Two toothed belts in a robot's forearm meet on one short 8 mm shaft. This part carries that shaft's two bearings. Heights are from the forearm's milled face.

- The face is Ø79, with three M4 threads on a 60 circle, one of them toward the wrist along the forearm. A hole Ø20 and 3 deep in its middle clears the shaft's end.
- Bearings: two 608 (8 x 22 x 7) with C3 clearance, since both rings are tight on their seats.
- The first belt's pulley is centred at 19. From below it has a recess Ø30, which spans heights 13 to 20.
- The second belt is centred at 32, and loads the shaft with about 190 N.
- The part must shift along the forearm by 1.5 either way to tension the second belt, which runs toward the wrist 12° off that line, and then lock.
- 400 a year.

The second belt hangs well outside the bearings, so their spacing decides the load. I let a Ø28 boss reach up into the pulley's recess, to height 19. The bearings then sit at 0 to 7 and 12 to 19, with centres 12 apart. The outer one carries 190 × (32 − 3.5)/12 = 450 N, against a rating of 3.45 kN. A boss that stopped below the pulley would have no room for two spaced bearings.

It is turned from C45. Both seats are ground in one holding, so that they line up, and are 0.012 under 22 for a light press. A Ø19 shoulder between them locates both outer rings.

The flange is Ø74 and 5 thick, so it stays on the Ø79 face through its whole shift. Three parallel slots give the travel, and M4 screws lock it. Blackening holds a film of oil, and that keeps rust off.

The part in CadQuery (millimetres):

```python
"""Idler seat. Carries the shaft on which the two belts meet.
The forearm's milled face is at z = 52 here, so z is the brief's height plus 52; x runs along the forearm."""

import cadquery as cq

TIGHT = 0.012  # a bearing ring in or on its seat
CLEAR = {3: 3.4, 4: 4.5, 5: 5.5, 6: 6.6, 8: 9, 10: 11, 12: 13.5}  # ISO 273

NEAR_FLOOR = -52
IDLER_T = 5
INNER_BELT = 71
SMALL_BEARING = (8, 22, 7)
SMALL_SEAT, SMALL_SHOULDER, BOSS_R = (SMALL_BEARING[1] - TIGHT) / 2, 9.5, 14
IDLER_BEARINGS = (-NEAR_FLOOR, INNER_BELT - SMALL_BEARING[2])
IDLER_SEAT = [
    (11.4, 52), (36.5, 52), (37, 52.5), (37, 52 + IDLER_T), (BOSS_R, 52 + IDLER_T),
    (BOSS_R, INNER_BELT - 0.5), (BOSS_R - 0.5, INNER_BELT), (11.4, INNER_BELT), (SMALL_SEAT, INNER_BELT - 0.4),
    (SMALL_SEAT, IDLER_BEARINGS[1]), (SMALL_SHOULDER, IDLER_BEARINGS[1]),
    (SMALL_SHOULDER, 52 + SMALL_BEARING[2]), (SMALL_SEAT, 52 + SMALL_BEARING[2]), (SMALL_SEAT, 52.4),
]

# slots for M4, all lengthwise along x
slots = (
    cq.Workplane("XY", origin=(0, 0, 52))
    .polarArray(60 / 2, 0, 360, 3, rotate=False)
    .slot2D(2 * 1.5 + CLEAR[4], CLEAR[4])
    .extrude(IDLER_T)
)

housing = (
    cq.Workplane("XZ")
    .polyline(IDLER_SEAT)
    .close()
    .revolve(360, (0, 0, 0), (0, 1, 0))
    .cut(slots)
)

result = housing
```
